A crawler's recoil spring, 56 mm inside, is held compressed at 14.9 kN by a central rod, and this part centres the spring and gives the rod's nut its seat. It is welded into a 12.7 mm plate with a 53.2 mm hole, and the plate's front face, the datum, has the track wheel turning only 9 mm ahead of it. The rod's neck is 25 mm in diameter and comes from behind; its M20 end stands 29 mm past the nut's seat, with a 37 mm washer and a 30 mm nut that a socket must reach from the front. When a stone enters the track, plate and part slide 25 mm back along the rod, until a 36 mm shoulder, 35 mm behind the seat, stops them; 240 a year.

The rod's end must never come out ahead of the plate, or it would run into the wheel. It stands 29 mm past the nut's seat and gains 25 mm as the spring gives, so the seat has to lie 54 mm deep. That makes the part a cup, mouth forward, with the nut at the bottom.

The floor is 10 mm thick, which leaves exactly 25 mm to the rod's shoulder. Its 25.5 mm hole slides on the neck.

Outside it measures 53 mm, 1.5 mm clear of the spring all round. The 44 mm bore takes the washer and a 30 mm socket. The 4.5 mm wall between them carries 14,900 / 686 mm² = 22 MPa.

I turn it from S355 bar, which welds well. A 2.5 mm bevel at the mouth makes room for the weld, and the same bevel at the other end leads the spring on.

The model, in build123d:

```python
"""Spring guide. A cup, welded into the yoke with its mouth at z = 0. It holds the tie nut clear of the idler when the spring gives."""

from math import dist
from build123d import *

LEAD_IN = 0.5
GUIDE_D, GUIDE_BORE, GUIDE_DEPTH, GUIDE_FLOOR = 53, 44, 54, 10  # the bore takes a 30 mm socket
NECK_D = 25
SLIDE_PLAY = 0.5
WELD_BEVEL = 2.5


def turned(points, chamfers=(), size=LEAD_IN):
    """A body of revolution about Z from its (radius, z) corners; those listed in chamfers are broken."""
    with BuildPart() as body:
        with BuildSketch(Plane.XZ) as section:
            Polygon(*points, align=None)
            if chamfers:
                chamfer([v for v in section.vertices() if any(dist((v.X, v.Y), points[k]) < 1e-6 for k in chamfers)], size)
        revolve(axis=Axis.Z)
    return body.part


mouth, outside, hole, end = GUIDE_BORE / 2, GUIDE_D / 2, (NECK_D + SLIDE_PLAY) / 2, GUIDE_DEPTH + GUIDE_FLOOR

result = turned([(mouth, 0), (outside, 0), (outside, end), (hole, end), (hole, GUIDE_DEPTH), (mouth, GUIDE_DEPTH)], chamfers=[1, 2], size=WELD_BEVEL)
```
